The rotor of a 1.5 kW, two-pole induction motor needs a conducting cage in and around its steel core.

Datum: the shaft's axis and the core's mid-length, with the fan end up.
- Core: 71.2 mm across, 90 mm long. It has 18 closed slots centred at 30.5 mm radius, 8.4 mm deep, 7.4 mm wide outside and 4.4 mm inside, twisted 15 degrees from end to end.
- Shaft beside the core: up to 36 mm across.
- Stator coil ends: from 39 mm radius outward.
- Fixed parts: 68 mm above and 81 mm below the datum.
- Torque: 4.2 N m running, 12 N m starting, at up to 3,450 rpm.
- The closed motor's coil ends need moving air.
- Our foundry pours casting alloys, not pure aluminium.
- 3,000 a year.

Stiff bars cannot be pushed straight into twisted slots, so bars and end rings are poured as one piece into the stacked core. With pure aluminium ruled out, the metal is A356. It conducts less well, so the cage needs generous sections.

The 18 bars fill the slots, about 49 mm² each. At starting each carries 12 / (0.0305 x 18) = 22 N.

In a two-pole cage with 18 bars, a ring carries 1 / (2 sin 10°) = 2.9 times a bar's current. To run no denser than the bars it needs 49 x 2.9 = 142 mm². The rings are 13 mm thick, from 19.5 to 35 mm radius, which gives about 195 mm² and makes up for part of the alloy's resistance. They clear the shaft by 1.5 mm and the coil ends by 4 mm.

Nine blades on each ring, 5 mm high, stir the air round the coil ends. They reach 63 mm from mid-length, 5 mm short of the nearest fixed part. Rings and blades are drafted to leave the die.

CAD program (FreeCAD, mm):

```python
"""Rotor cage."""

import math

import FreeCAD as App
import Part
from FreeCAD import Vector

CORE_L = 90
BARS, BAR_R, BAR_H, BAR_W, SKEW, RING_T, RING_IN, RING_OUT = 18, 30.5, 8.4, 7.4, 15, 13, 19.5, 35
AXIS = Vector(0, 0, 1)


def rounded(points, radii):
    """A closed wire through the points, each corner rounded by its radius."""
    corners = []
    for i, (p, radius) in enumerate(zip(points, radii)):
        if not radius:
            corners.append((p, None, p))
            continue
        back = (points[i - 1] - p).normalize()
        ahead = (points[(i + 1) % len(points)] - p).normalize()
        half = back.getAngle(ahead) / 2
        reach = radius / math.tan(half)
        middle = p + (back + ahead).normalize() * (radius / math.sin(half) - radius)
        corners.append((p + back * reach, middle, p + ahead * reach))

    edges = []
    for i, (start, middle, end) in enumerate(corners):
        edges.append(Part.LineSegment(corners[i - 1][2], start).toShape())
        if middle is not None:
            edges.append(Part.Arc(start, middle, end).toShape())
    return Part.Wire(edges)


def turned(*points):
    """A body of revolution through (r, z) or (r, z, corner radius)."""
    section = rounded([Vector(p[0], 0, p[1]) for p in points],
                      [p[2] if len(p) == 3 else 0 for p in points])
    return Part.Face(section).revolve(Vector(0, 0, 0), AXIS, 360)


def rotor_bars():
    low = -CORE_L / 2
    inner, outer = BAR_R - BAR_H / 2, BAR_R + BAR_H / 2
    wide = BAR_W / 2
    narrow = wide - BAR_H / math.tan(math.radians(90 - 180 / BARS))
    section = rounded([Vector(inner, -narrow, low), Vector(outer, -wide, low),
                       Vector(outer, wide, low), Vector(inner, narrow, low)], [1] * 4)

    spine = Part.Wire([Part.makeLine(Vector(0, 0, low), Vector(0, 0, -low))])
    helix = Part.makeHelix(360 / SKEW * CORE_L, CORE_L, 1)
    helix.translate(Vector(0, 0, low))
    sweep = Part.BRepOffsetAPI.MakePipeShell(spine)
    sweep.setAuxiliarySpine(helix, True, 0)
    sweep.add(section)
    sweep.build()
    sweep.makeSolid()
    bar = sweep.shape()
    return [bar.rotated(Vector(0, 0, 0), AXIS, 360 / BARS * i) for i in range(BARS)]


def blade(length, width, height, taper):
    """A block on the XY plane, its four sides leaning in by taper degrees."""
    inset = height * math.tan(math.radians(taper))
    wires = []
    for z, d in ((0, 0), (height, inset)):
        x, y = length / 2 - d, width / 2 - d
        wires.append(Part.makePolygon([Vector(-x, -y, z), Vector(x, -y, z), Vector(x, y, z),
                                       Vector(-x, y, z), Vector(-x, -y, z)]))
    return Part.makeLoft(wires, True, True)


def end_rings():
    low, high = CORE_L / 2, CORE_L / 2 + RING_T
    ring = turned((RING_IN, low), (RING_OUT, low), (RING_OUT - 0.25, high, 1), (RING_IN + 0.5, high, 1))
    # blades stir the air round the coil ends
    first = blade(10, 4.2, 5, 3).translated(Vector((RING_IN + RING_OUT) / 2, 0, high))
    count = BARS // 2
    ring = ring.multiFuse([first.rotated(Vector(0, 0, 0), AXIS, 360 / count * i) for i in range(count)])
    return [ring, ring.mirror(Vector(0, 0, 0), AXIS)]


top, bottom = end_rings()
cage = top.multiFuse([bottom] + rotor_bars()).removeSplitter()

result = cage
Part.show(result)
```
